A pool robot throws its filtered water out through the top of its lid. This piece fills that outlet and aims the stream.

Datum: x from the middle plane, y forward from midway between the axles, z up from the floor, in mm.

- The lid's window runs from y = -122.5 to -11. Its corners, before they are rounded to a radius of 15, lie near x = ±36 at the rear and ±30 at the front, and its sides bow out to ±41 near y = -77.
- The lid is 2.5 thick. Its top is at z = 255 in front, 251 at y = -75 and 241 at the rear.
- A duct comes up from below and ends 7.5 under the lid's surface. It is fitted after this piece and can hold it. Its wall, 2 thick, lies under the window's rear and front edges, at y = -121.7 to -119.7 and -14.1 to -12.1; its sides stand wider, at up to x = ±46.
- Pass 14 m³/h of water and turn it at least 30° toward the rear, so that it also pushes the robot forward.
- The 8.6 mm child's test finger must not pass.
- In full view; sun and chlorine.
- Yearly need: 60,000.

Ten louvres at 8.6 mm pitch lean back by 39°: each rises 5.2 mm while it runs 4.2 mm to the rear. Measured along the lid they leave 7 mm between them, and no gap exceeds 8 mm, so the test finger stays out.

The lean also suits the mould. A louvre takes 4.2 + 1.6 = 5.8 mm of the pitch, so neighbours do not overlap when seen from above. The two halves of the tool part in a zigzag from louvre to louvre, and no slide is needed. A closed rail about 9 mm inside the edge ties the louvres together and stands in for the first and the last.

A flange 2 mm thick projects about 1.5 mm under the lid all round. The duct presses it up from below, through a skirt that it meets at the rear and in front, so the piece needs no screws or clips of its own. Along the sides the duct stands outside the skirt, by 2 mm at y = -77 and 8 mm at y = -40, and past a plain skirt part of the stream would get over its rim into the hollow of the lid. From y = -100 forward the skirt therefore carries a sill 2 mm thick, which lies on the rims of the duct's side walls and reaches out with them to x = ±46. The space between sill and flange is filled, so that the tool needs no slide here either. This root is 5 mm thick and may sink a little, but it lies out of sight under the lid. In the two front corners the lid closes in, and the sill is cut off to clear it. A gap of about 2 x 15 mm stays open in each, 60 mm² in all; the eleven gaps at the louvres, 5.4 mm wide square to the stream and some 60 mm long, give 36 cm², so under 2% is lost there. The top stands 0.3 mm proud of the lid. ASA keeps its colour in the sun.

The part in FreeCAD (millimetres):

```python
"""Outlet grille."""

import math
import FreeCAD as App
import Part
from FreeCAD import Vector

COVER_WALL = 2.5
CROWN = [(30, 200), (30, 255), (-75, 254.5, 420), (-160, 231), (-160, 200)]  # side view of the outlet's top
GRILLE = [(0, -122.5), (36, -122.5, 15), (44, -72, 150), (30, -11, 15), (0, -11)]
SILL = [(0, -100), (42, -100), (46, -72, 150), (46, -31), (40, -18), (34, -12), (0, -12)]  # plan, out over the rims of the duct's side walls; its front corners clear the lid
LOUVRES, LOUVRE_PITCH = 12, 8.6


def tan(degrees):
    return math.tan(math.radians(degrees))


def spot(axis, u, v, w):
    """The point (u, v) of a sketch that lies square to an axis, at w along it."""
    return Vector(*{"x": (w, u, v), "y": (u, w, v), "z": (u, v, w)}[axis])


def both(half):
    """A whole outline from its right half, which starts and ends on the middle line."""
    return half[1:-1] + [(-p[0], *p[1:]) for p in half[-2:0:-1]]


def outline(axis, corners, at, inset=0.0):
    """A closed sketch of lines and corner radii, drawn in by inset."""
    points = [Vector(c[0], c[1], 0) for c in corners]
    turn = math.copysign(1, sum(a.cross(b).z for a, b in zip(points, points[1:] + points[:1])))
    bends = []
    for k, corner in enumerate(corners):
        come = (points[k] - points[k - 1]).normalize()
        go = (points[(k + 1) % len(points)] - points[k]).normalize()
        normals = Vector(-come.y - go.y, come.x + go.x, 0) * turn
        tip = points[k] + normals * (inset / (1 + come.dot(go)))
        convex = math.copysign(1, come.cross(go).z * turn)
        radius = max(corner[2] - convex * inset, 0.3) if len(corner) > 2 else 0
        half = math.acos(min(come.dot(go), 1)) / 2
        crest = tip + Vector(normals).normalize() * (convex * radius * (1 / math.cos(half) - 1))
        bends.append([spot(axis, p.x, p.y, at) for p in (tip - come * (radius * math.tan(half)), crest, tip + go * (radius * math.tan(half)))])
    edges = []
    for bend, following in zip(bends, bends[1:] + bends[:1]):
        if (bend[0] - bend[2]).Length > 1e-6:
            edges.append(Part.Arc(*bend).toShape())
        edges.append(Part.LineSegment(bend[2], following[0]).toShape())
    return Part.Wire(edges)


def prism(axis, corners, start, end, draft=0.0, inset=0.0):
    """An outline extruded along an axis from start to end; it narrows on the way by the draft."""
    first = outline(axis, corners, start, inset)
    if not draft:
        return Part.Face(first).extrude(spot(axis, 0, 0, end - start))
    return Part.makeLoft([first, outline(axis, corners, end, inset + abs(end - start) * tan(draft))], True, True)


def block(x0, x1, y0, y1, z0, z1):
    return Part.makeBox(x1 - x0, y1 - y0, z1 - z0, Vector(x0, y0, z0))


def inside(shape, *others):
    for other in others:
        shape = shape.common(other)
    return shape


def without(shape, *others):
    for other in others:
        shape = shape.cut(other)
    return shape


def joined(shape, *others):
    for other in others:
        shape = shape.fuse(other)
    return shape


def crown(inset=0.0):
    return joined(prism("x", CROWN, -200, 200, inset=inset), block(-200, 200, -150, 200, 150, 230 - inset), block(-200, 200, 0, 200, 150, 255 - inset))


def louvres():
    """For each louvre, its upper and lower edge (y, z); they lean back, so that the jet also pushes forward."""
    # all louvres lie under the crown's arc
    arc = [e.Curve for e in outline("x", CROWN, 0).Edges if isinstance(e.Curve, Part.Circle)][0]
    edges = []
    for k in range(LOUVRES):
        y = GRILLE[0][1] + 6 + k * LOUVRE_PITCH
        z = arc.Center.z + math.sqrt(arc.Radius ** 2 - (y - arc.Center.y) ** 2)
        edges.append(((y, z - 0.6), (y + 4.2, z - 5.8)))
    return edges


def under_louvres():
    """All under a zigzag from each louvre's upper edge to its lower edge and on to the next: there the mould parts."""
    teeth = [p for top, foot in louvres() for p in ((top[0] - 0.7, top[1] - 0.06), (foot[0] + 0.7, foot[1] + 0.06))]
    return prism("x", [(-140, 200), (-140, teeth[1][1]), (teeth[0][0] - 0.9, teeth[1][1]), *teeth, (10, teeth[-1][1]), (10, 200)], -70, 70)


def plan(inset, draft):
    return prism("z", both(GRILLE), 225, 260, draft, inset)


grille = without(inside(plan(-0.2, 0.6), crown(-0.3)), crown(4))
# skirt, with a sill that shuts the gap to the duct's side walls; it is filled up to the flange, so that the mould needs no slide
sill = prism("z", both(SILL), 225, 260)
skirt = joined(inside(plan(0.6, -0.6), crown(3.5)), inside(sill, crown(5.5)), inside(sill, plan(-1.7, 0), crown(4.2)))
grille = joined(grille, without(skirt, crown(7.5)))
grille = joined(grille, without(inside(plan(-1.6, 0), crown(COVER_WALL + 0.1)), crown(COVER_WALL + 2.1)))  # flange, caught under the lid
grille = without(grille, plan(2.7, -0.6))
grille = without(grille, inside(plan(1.9, 0.6), under_louvres()))
bars = [prism("x", [(y0 - 0.8, z0), (y0 + 0.8, z0), (y1 + 0.8, z1), (y1 - 0.8, z1)], -60, 60) for (y0, z0), (y1, z1) in louvres()[1:-1]]
grille = joined(grille, *[inside(bar, plan(1.2, 0)) for bar in bars])
# a closed rail ties the louvres, and stands for the first and the last; each half of the mould forms its share with its own draft
span = crown(0.4)
grille = joined(grille, without(inside(plan(8.6, 0.6), span), plan(11, -0.6), under_louvres()))
grille = joined(grille, without(inside(plan(9.3, -0.6), span, under_louvres()), plan(10.3, 0.6), crown(7.4)))

result = grille.removeSplitter()
Part.show(result)
```
